This fork ends a welding robot's forearm and holds a tilting hand, 190 mm wide and sweeping 190 mm behind its axis, with 235 kg carried 500 mm out and 2,800 Nm in peaks; 1,200 are needed a year. From the tilt axis, x forward, the forearm's flange (170 mm spigot, twelve M10 screws on 192 mm, 10 mm dowel) is at x −530, and a right-angle gearbox with its motor (104 mm spigot, four M8 screws on 145 mm, 6 mm dowel) seats at x −440. In oil on the left, its shaft leaves at x −316 through a 35 × 47 × 7 seal, two more turn at −250 and −126 in 60 mm bearing sleeves, and a 194 mm wheel turns on the axis; the hand runs in two 100 × 140 × 20 bearings behind 100 × 120 × 12 seals, and an 11 mm cable reaches it on the right. A cover with the shafts' outer bearings closes the gears 160 mm left of the middle (eleven M6 screws, two 6 mm dowels), and a sheet cover closes the cable way 165 mm right of it (seven M6 screws). A gauge through an 8 mm hole in the left cheek, at x 124, sets the hand's zero.

Gear case, motor room and cable way in one stiff body call for cores, so this is a ductile iron sand casting, milled from three sides and drilled in a jig.

The fork's gap is 194 mm, 2 mm clear on each side of the hand, and its root lies at x −215, 25 mm behind the sweep. The bearing centres come 240 mm apart. With the hand lying on its side, the payload's 1,150 Nm then puts 4.8 kN on each.

The left cheek is a long open tray for the gears. Its end has a 103 mm inner radius round the 194 mm wheel, so about 6 mm stays free. All gear-side seats are cut from the open side. The right cheek has a matching tray for the cable. Rims on both trays are milled flat and tapped for covers.

At the forearm's flange the payload makes 2,305 N × 1.03 m = 2,370 Nm, about 4 kN on the most loaded M10 screw.

The model, in CadQuery:

```python
"""Wrist housing. Fork with the gear train of axis 5 in its left cheek and the cable way to axis 6 in its right."""

import math
import cadquery as cq

FOREARM = 1142
STOCK = 3
DRAFT = 2
LEAD_IN = 0.8
SEAT_GRIP = 0.03
PITCH = {3: 0.5, 4: 0.7, 5: 0.8, 6: 1, 8: 1.25, 10: 1.5, 12: 1.75, 16: 2, 20: 2.5, 24: 3}
CLAMP_HOLE = 7  # the castings are screwed to the machine's table through these
DOWEL_D = 10
SYNC_D = 8
SYNC_5_X = 124
TUBE_END = 612
TUBE_PCD = 192
TUBE_PILOT = 170
WRIST_ROWS = [(-505, -97, 97, -97, 97, 2), (-430, -102, 102, -104, 106, 2.2), (-330, -110, 110, -122, 122, 3), (-220, -118, 118, -140, 136, 4),
              (-110, -118, 118, -142, 138, 5), (-10, -111, 111, -142, 138, 5), (110, -110, 110, -142, 138, 5)]
WRIST_ROOM = [(0, -545), (82, -545), (82, -518), (86, -512), (86, -443), (49, -443), (49, -400), (0, -400)]
GEARBOX_ROOM = [(-415, 90, 88, 80), (-230, 112, 102, 56)]  # x, half width, half height, corner
FORK_GAP, FORK_ROOT, GEARBOX_X = 97, -215, -440
GEAR_SIDE = [(0, 0, 118), (-412, 0, 60)]
GEAR_SIDE_WALL = 15
GEAR_FLOOR = 126
GEAR_SPLIT = 160
SUPPORT_SIDE, SUPPORT_FLOOR, SUPPORT_Y = [(0, 0, 104), (-290, 0, 56)], -126, -165
WRIST_CLAMPS = [(-100, 58), (-100, -58), (-180, 44), (-180, -44)]  # clamping holes: those in the gear tray are tapped M8 and plugged to keep the oil in, those in the cable tray stay open
BEVEL_DOWEL = (36, 53)
WRIST_MOTOR_PCD = 145
# module, teeth
PINION_5, IDLER_5, LAY_WHEEL_5, LAY_PINION_5, WHEEL_5 = (2.5, 17), (2.5, 36), (2.5, 63), (4, 16), (4, 47)
ECCENTRIC_D, ECCENTRIC_THROW, ECCENTRIC_FLANGE, ECCENTRIC_BOSS = 60, 0.15, (78, 3), 80
INDEX_PCD = 70
INDEX_PIN = (3, 10)
TILT_BEARING = (100, 140, 20)
LAY_BEARING = (20, 52, 15)
LAY_RELIEF = 45
TILT_SEAL = (100, 120, 12)
PINION_SEAL = (35, 47, 7)
LAY_5_Y = (126, 198)
IDLER_Y = 154


def rear(x):
    """A workplane at x that looks forward, along +x; its coordinates are y and z."""
    return cq.Workplane("YZ", origin=(x, 0, 0))


def left(y):
    """A workplane at y that looks in from the left, along -y; its coordinates are x and z."""
    return cq.Workplane("XZ", origin=(0, y, 0))


def right(y):
    """A workplane at y that looks in from the right, along +y; its coordinates are x and -z."""
    return cq.Workplane(cq.Plane((0, y, 0), (1, 0, 0), (0, 1, 0)))


def polar(radius, angle, about=(0, 0)):
    return about[0] + radius * math.cos(math.radians(angle)), about[1] + radius * math.sin(math.radians(angle))


def circle_of(pcd, count):
    """A bolt circle; it straddles the first axis."""
    return [polar(pcd / 2, 180 / count + 360 * k / count) for k in range(count)]


def belt(y0, y1, circles, grow=0):
    """A slab from y0 to y1, its outline drawn taut round two circles (x, z, radius) on the x axis, the front one first."""
    (x0, _, r0), (x1, _, r1) = circles
    u = (r0 - r1) / (x1 - x0)
    v = math.sqrt(1 - u * u)
    r0, r1 = r0 + grow, r1 + grow
    return (
        cq.Workplane("XZ", origin=(0, y0, 0))
        .moveTo(x0 + r0 * u, -r0 * v)
        .threePointArc((x0 + r0, 0), (x0 + r0 * u, r0 * v))
        .lineTo(x1 + r1 * u, r1 * v)
        .threePointArc((x1 - r1, 0), (x1 + r1 * u, -r1 * v))
        .close()
        .extrude(y0 - y1)
    )


def spun(profile):
    """A body of revolution about z, from corners (radius, height)."""
    return cq.Workplane("XZ").polyline(profile).close().revolve(360, (0, 0), (0, 1))


def placed(side, points, body):
    """Copies of a body at points of a workplane."""
    shape = body.val()
    return side.pushPoints(points).eachpoint(lambda loc: shape.moved(loc), True)


def boss(side, at, d, height, edge=3):
    """A cast boss with draft, raised along the workplane's normal; d is its diameter at the top."""
    foot = d / 2 + height * math.tan(math.radians(DRAFT))
    body = spun([(0, 0), (foot, 0), (d / 2, height), (0, height)]).faces(">Z").edges().fillet(edge)
    return placed(side, [at], body)


def section(x, y0, y1, z0, z1, power):
    """A superellipse across x, widest at z = 0, from where both halves lean in by twice the draft."""
    y, half, edges = (y0 + y1) / 2, (y1 - y0) / 2, []
    for high in (z1, z0):
        lean = min(math.tan(math.radians(2 * DRAFT)) * abs(high), 0.6 * half)
        fine = []
        for k in range(401):
            c, s = math.cos(k * math.pi / 400), math.sin(k * math.pi / 400)
            r = s ** (2 / power) if 0 < k < 400 else 0
            fine.append(cq.Vector(x, y + (half - lean * r) * math.copysign(abs(c) ** (2 / power), c), high * r))
        run = [0]
        for a, b in zip(fine, fine[1:]):
            run.append(run[-1] + (b - a).Length)
        points = [fine[0]]
        for k in range(1, 12):
            s = run[-1] * k / 12
            i = sum(r <= s for r in run) - 1
            points.append(fine[i] + (fine[i + 1] - fine[i]) * ((s - run[i]) / (run[i + 1] - run[i])))
        points.append(fine[-1])
        ways = [cq.Vector(0, -lean, way * high).normalized() * (run[-1] / 12) for way in (1, -1)]
        edges.append(cq.Edge.makeSpline(points, tangents=ways, parameters=list(range(13)), scale=False))
    return cq.Wire.assembleEdges(edges)


def barrel_end(row, depth):
    """Rows that close a link round its joint."""
    x, y0, y1, z0, z1, power = row
    y, rows = (y0 + y1) / 2, []
    for f in (0.12, 0.2, 0.3, 0.4, 0.5, 0.6, 0.7, 0.8, 0.87, 0.93, 0.97, 0.99, 1):
        g = 1 - (1 - f) ** 4 * 1.3
        rows.append((x + depth * (1 - math.sqrt(1 - f * f)), y + (y0 - y) * f, y + (y1 - y) * f, z0 * g, z1 * g, power))
    return rows


def lofted(rows, end, count=30):
    """A smooth link along x through rows, resampled at even steps; end is the radius of its barrel."""
    rows = rows[:-1] + barrel_end(rows[-1], -end)[::-1]
    steps = [math.hypot(b[0] - a[0], max(abs(v - u) for u, v in zip(a[1:5], b[1:5]))) for a, b in zip(rows, rows[1:])]
    rates = [[(v - u) / h for u, v in zip(a, b)] for a, b, h in zip(rows, rows[1:], steps)]
    slopes = [rates[0], *([2 * p * q / (p + q) if p * q > 0 else 0 for p, q in zip(a, b)] for a, b in zip(rates, rates[1:])), rates[-1]]
    wires = []
    for i in range(count):
        s, k = i * sum(steps) / (count - 1), 0
        while k < len(steps) - 1 and s > steps[k]:
            s, k = s - steps[k], k + 1
        t, h = s / steps[k], steps[k]
        wires.append(section(*((1 + 2 * t) * (1 - t) ** 2 * a + t * (1 - t) ** 2 * h * p + t * t * (3 - 2 * t) * b + t * t * (t - 1) * h * q
                               for a, b, p, q in zip(rows[k], rows[k + 1], slopes[k], slopes[k + 1]))))
    return cq.Solid.makeLoft(wires)


def face_off(side, at, d, stock=STOCK + 1):
    """A round machined face on the workplane."""
    return side.moveTo(*at).circle(d / 2).extrude(-stock)


def bore(side, at, d, depth, lead=LEAD_IN):
    """A flat-bottomed seat with a lead-in chamfer."""
    mouth = [(d / 2 + lead, 0)] if lead else []
    return placed(side, [at], spun([(0, 0), *mouth, (d / 2, lead), (d / 2, depth), (0, depth)]))


def drill(side, points, d, depth):
    return placed(side, points, spun([(0, 0), (d / 2, 0), (d / 2, depth), (0, depth + 0.3 * d)]))


def ream(side, points, d, depth):
    core = d - 0.15
    return placed(side, points, spun([(0, 0), (d / 2, 0), (d / 2, depth), (core / 2, depth), (core / 2, depth + 0.5), (0, depth + 0.5 + 0.3 * core)]))


def tap(side, points, size, depth):
    """Tapped holes: the thread at its major diameter, and the tap drill two pitches deeper."""
    core, deep = round(size - PITCH[size], 1), depth + 2 * PITCH[size]
    return placed(side, points, spun([(0, 0), (size / 2, 0), (size / 2, depth), (core / 2, depth), (core / 2, deep), (0, deep + 0.3 * core)]))


def centres(a, b):
    return a[0] * (a[1] + b[1]) / 2


def eccentric_seat(y, at):
    """The faced boss, the bore and the index pin's hole of an eccentric sleeve; the sleeve is drawn in the middle of its throw."""
    centre = (at[0], at[1] + ECCENTRIC_THROW)
    pin = (centre[0] + INDEX_PCD / 2, centre[1])
    return [
        face_off(left(y), at, ECCENTRIC_BOSS + 6),
        bore(left(y), centre, ECCENTRIC_D, LAY_BEARING[2]),
        bore(left(y - LAY_BEARING[2]), centre, LAY_RELIEF, 2, 0),
        ream(left(y), [pin], INDEX_PIN[0], INDEX_PIN[1] - ECCENTRIC_FLANGE[1] + 0.5),
    ]


CENTRE = (0, 0)
LAY_5_AT = (-centres(LAY_PINION_5, WHEEL_5), 0)
IDLER_AT = (LAY_5_AT[0] - centres(IDLER_5, LAY_WHEEL_5), 0)
PINION_5_AT = (IDLER_AT[0] - centres(PINION_5, IDLER_5), 0)
WRIST_REAR = TUBE_END - FOREARM
FORK_SEATS = [(LAY_5_Y[0], LAY_5_AT), (IDLER_Y, IDLER_AT)]


def rim_screws(circles, inset, between):
    """Screws along the rim of a long cover with two round ends."""
    (x0, _, r0), (x1, _, r1) = circles
    lean = math.degrees(math.asin((r0 - r1) / (x0 - x1)))
    flanks = [polar(r0 + (r1 - r0) * k / between - inset, way * (90 + lean), (x0 + (x1 - x0) * k / between, 0)) for k in range(between + 1) for way in (1, -1)]
    return [*flanks, polar(r0 - inset, 33), polar(r0 - inset, -33), (x1 - r1 + inset, 0)]


WRIST_COVER_SCREWS, SUPPORT_SCREWS = rim_screws(GEAR_SIDE, 8, 3), rim_screws(SUPPORT_SIDE, 9, 1)
WRIST_COVER_DOWELS = [(GEAR_SIDE[0][2] - 8, 0), polar(GEAR_SIDE[1][2] - 8, 140, GEAR_SIDE[1])]


def wrist_housing_body():
    link = lofted(WRIST_ROWS, 110).moved(cq.Location(cq.Plane((0, 0, 0), (1, 0, 0), (0, 1, 0))))
    collar = (
        cq.Workplane("XY")
        .polyline([(WRIST_REAR - STOCK, 0), (WRIST_REAR - STOCK, 106), (-496, 106), (-478, 92), (-478, 0)])
        .close()
        .revolve(360, (0, 0), (1, 0))
        .edges("%CIRCLE").edges(">>X[1]").fillet(8)
        .rotate((0, 0, 0), (1, 0, 0), 30)
    )
    gear_side = belt(GEAR_SPLIT + STOCK, GEAR_SPLIT + STOCK - 110, GEAR_SIDE).faces("<Y").edges().fillet(30)
    support_side = belt(SUPPORT_Y - STOCK, SUPPORT_Y - STOCK + 90, SUPPORT_SIDE)
    lug = belt(112, 142, [(SYNC_5_X, 0, 10), (106, 0, 14)]).faces("|Y").edges().fillet(3)  # calibration lug
    fork = (
        cq.Workplane("XY")
        .box(200 - FORK_ROOT, 2 * FORK_GAP, 300)
        .edges("|Z").fillet(25)
        .translate(((200 + FORK_ROOT) / 2, 0, 0))
    )
    return cq.Workplane(obj=link).union(collar).union(gear_side).union(support_side).union(lug).cut(fork)


def wrist_housing_room():
    gears = belt(GEAR_SPLIT + 10, GEAR_FLOOR, GEAR_SIDE, -GEAR_SIDE_WALL).faces("<Y").edges().fillet(3)
    for y, at in FORK_SEATS:
        clearance = right(110).moveTo(*PINION_5_AT).circle((PINION_SEAL[1] + 13) / 2).extrude(60)
        gears = gears.cut(boss(right(120), at, ECCENTRIC_BOSS, y + STOCK - 120, 1).cut(clearance))
    cables = belt(SUPPORT_Y - 10, SUPPORT_FLOOR, SUPPORT_SIDE, -17).faces(">Y").edges().fillet(3)
    ends = []
    for x, y, z, radius in GEARBOX_ROOM:
        end = rear(x).rect(2 * y, 2 * z).val()
        ends.append(end.fillet2D(radius, end.Vertices()))
    inside = cq.Workplane(obj=cq.Solid.makeLoft(ends, True))
    return [
        cq.Workplane("XY").polyline([(x, r) for r, x in WRIST_ROOM]).close().revolve(360, (0, 0), (1, 0)),
        inside,
        gears,
        cables,
        left(-60).moveTo(-285, 0).circle(25).extrude(80),
        rear(-460).moveTo(-72, 0).circle(13).extrude(75),
        right(-140).circle(TILT_SEAL[1] / 2 - STOCK).extrude(280),
        right(80).moveTo(*PINION_5_AT).circle(20).extrude(50),
        boss(right(90), (IDLER_AT[0] - 4, 0), 30, 38, 6),
        boss(left(IDLER_Y + 10), IDLER_AT, ECCENTRIC_D - 8, 10 + LAY_BEARING[2] - STOCK),
    ]


casting = wrist_housing_body().val().cut(*(room.val() for room in wrist_housing_room())).clean()

features = [
    face_off(rear(WRIST_REAR), CENTRE, 220),
    bore(rear(WRIST_REAR), CENTRE, TUBE_PILOT, 18),
    face_off(rear(GEARBOX_X), CENTRE, 168),
    bore(rear(GEARBOX_X), CENTRE, 104, 28, 0),
    belt(GEAR_SPLIT, GEAR_SPLIT + STOCK + 1, GEAR_SIDE, 4),
    belt(SUPPORT_Y, SUPPORT_Y - STOCK - 1, SUPPORT_SIDE, 4),
    bore(left(GEAR_FLOOR), CENTRE, TILT_BEARING[1] - SEAT_GRIP, 16),
    bore(left(GEAR_FLOOR - 16), CENTRE, TILT_SEAL[1], 14),
    bore(right(SUPPORT_FLOOR), CENTRE, TILT_BEARING[1] - SEAT_GRIP, 16),
    bore(right(SUPPORT_FLOOR + 16), CENTRE, TILT_SEAL[1], 14),
    *(tool for y, at in FORK_SEATS for tool in eccentric_seat(y, at)),
    bore(left(GEAR_FLOOR), PINION_5_AT, PINION_SEAL[1], PINION_SEAL[2] + 1),
    tap(rear(WRIST_REAR), circle_of(TUBE_PCD, 12), 10, 22),
    ream(rear(WRIST_REAR), [(TUBE_PCD / 2, 0)], DOWEL_D, 13),
    tap(rear(GEARBOX_X), circle_of(WRIST_MOTOR_PCD, 4), 8, 16),
    ream(rear(GEARBOX_X), [BEVEL_DOWEL], 6, 9),
    ream(left(142), [(SYNC_5_X, 0)], SYNC_D, 31),
    tap(left(GEAR_SPLIT), WRIST_COVER_SCREWS, 6, 14),
    ream(left(GEAR_SPLIT), WRIST_COVER_DOWELS, 6, 9),
    tap(right(SUPPORT_Y), SUPPORT_SCREWS, 6, 13),
    drill(right(SUPPORT_FLOOR), WRIST_CLAMPS, CLAMP_HOLE, 30),
    tap(left(GEAR_FLOOR), WRIST_CLAMPS, 8, 32),
]

wrist = cq.Workplane(obj=casting)
for feature in features:
    wrist = wrist.cut(feature, clean=False)

result = wrist
```
